The electrical space in a machine's base is open underneath. Close it against dust and hands. The closure carries only its own weight.

Datum: the middle of the front sill's front face, at the frame's underside; y runs rearward. The frame is 60 mm square steel tube. The front sill covers y = 0 to 60 and the rear sill y = 448 to 508. The side rails cover x = 540 to 600 on both sides.

Two foot plates, 9.5 mm thick, lie under the rear corners. They start at y = 303 and reach inward to x = ±500. Their castors need everything outside those edges.

The frame is welded and powder-coated complete. Quantity: 150 a year.

A flat sheet welded under the frame does this job, with a bead of sealant along each foot plate. It is laser-cut from 1.9 mm DC01 steel, with no bends and no holes, and is coated with the frame.

- It laps the front and rear sills by 50 mm of their 60 mm, which leaves a ledge of tube for the weld.
- It is 1,110 mm wide at the front, so it laps each side rail by 15 mm and leaves no gap there.
- At y = 301 it steps in to 996 mm wide. That keeps 2 mm from the foot plates, which lie at the same level; a plain rectangle would foul them. But the 2 mm alone is an open slot, about 190 mm long at each plate, from the side rail round to the rear sill. It would keep hands out and let dust in, so both slots are filled with a bead of polyurethane sealant after coating. The bead is laid from below before the castors go on, in the corner between the sheet and the plate's edge, which stands 7.6 mm lower. It runs on 10 mm under the side rail and the rear sill, because the tubes' edges are rounded.
- The inside corners of the step are filled by 7 mm, at 45 degrees. The foot plates' corners are rounded to 10 mm, so a plain inside corner would leave the bead nearly 6 mm to bridge; this one leaves less than 3 mm.

Corners are rounded to 3 mm for handling. The sheet weighs about 7.7 kg, and its free span between the sills is 388 mm, so it needs no ribs.

The model, in OpenSCAD:

```openscad
// Floor pan.

$fn = 96;

SKIN = 1.9;
KNEE_Y = 350;
POST_X = 570;
POST_YS = [70, 830];
FRAME_Y = KNEE_Y + SKIN;
CASTER_BACK = 125;

wide = POST_X - 15;
narrow = POST_X - 72;
step = POST_YS[1] - CASTER_BACK - 52 - FRAME_Y;
length = POST_YS[1] + 20 - FRAME_Y;

// Rounds the inner corners, then the outer ones
module outline(points, radius) {
    offset(r = radius) offset(delta = -radius)
        offset(r = -radius) offset(delta = radius)
            polygon(points);
}

// The inside corners are filled by 7 mm to follow the foot plates' rounded ones; the slot that is left gets a bead of sealant after coating
half = [[wide, 10], [wide, step], [narrow + 7, step], [narrow, step + 7], [narrow, length]];

translate([0, 0, -SKIN])
    linear_extrude(height = SKIN)
        outline(concat(half, [for (i = [len(half) - 1:-1:0]) [-half[i][0], half[i][1]]]), 3);
```
